Three AAA cells lie side by side in a remote's plastic bay and are wired in series. This piece joins the plus end of one cell to the minus end of the next. There are two in each remote, so 400,000 a year.

From the bay's floor and the midline between the two cells:

- Cell axes: 5.3 mm above the floor, at ±5.6 mm.
- One cell's 3.7 mm wide plus cap presses on it directly. A 4 mm coil spring for the other cell is soldered to it; the force is 6 N.
- The end wall behind it is flat. The cover is 10.7 mm above the floor.
- At ±5.6 mm, slits of 2.6 x 0.4 mm pass through the 1.3 mm floor against that wall.
- The third cell's contact begins 12.6 mm from the midline.
- Current 45 mA. It must not rust or work loose when cells are changed.

The wall takes the 6 N, so the contact needs no stiffness of its own, and 0.3 mm mild steel strip is enough. It is stamped, then nickel plated to resist rust and take solder.

The plate is 19.6 mm wide, which covers both cells' poles and stops 2.8 mm short of the next contact. At 10 mm high it stays 0.7 mm under the cover. The corners are rounded to 0.6 mm, so they don't cut fingers or catch as the plate is pushed in.

Two tags, 2.4 mm wide, go through the slits. Behind the floor, 2 mm of each is bent over, and that holds the plate without screws or glue. Having a tag under each cell keeps the plate from twisting when a cell is pulled out. Plate and tags are one flat blank, so the press needs no forming step; the only bend is made at assembly.

The model, in build123d:

```python
"""Link contact, as fitted, with its tags bent over. x runs from the bay's floor to the cover, y from the midline between the cells, and z from the end wall toward the cells."""

import math
from build123d import *

PLAY = 0.1  # inside radius of the tags' bend, which starts this far short of the floor's back
AAA_PITCH = 11.2
BAY_WALL = 1.3
STRIP_T, CONTACT_W, CONTACT_H, CONTACT_R, TAG_W, TAG_LEG = 0.3, 8.4, 10, 0.6, 2.4, 2
TAG_R = PLAY + STRIP_T / 2  # of the tag's middle, where it is bent over
TAG_L = BAY_WALL - PLAY + math.pi / 2 * TAG_R + TAG_LEG  # before that
LINK_TAGS = [-AAA_PITCH / 2, AAA_PITCH / 2]
ys = LINK_TAGS
bent = True

with BuildPart() as plate:
    with BuildSketch():
        Rectangle(CONTACT_H, CONTACT_W + ys[-1] - ys[0], align=(Align.MIN, Align.CENTER))
        fillet(vertices(), CONTACT_R)
    extrude(amount=STRIP_T)
    for y in ys:
        with BuildSketch(Plane.XZ.offset(-y)):
            with BuildLine():
                root = Line((0, STRIP_T / 2), (PLAY - BAY_WALL if bent else -TAG_L, STRIP_T / 2))
                if bent:
                    bend = JernArc(root @ 1, (-1, 0), TAG_R, -90)
                    Line(bend @ 1, bend @ 1 + (0, TAG_LEG))
            trace(line_width=STRIP_T)
        extrude(amount=TAG_W / 2, both=True)

result = plate.part
```
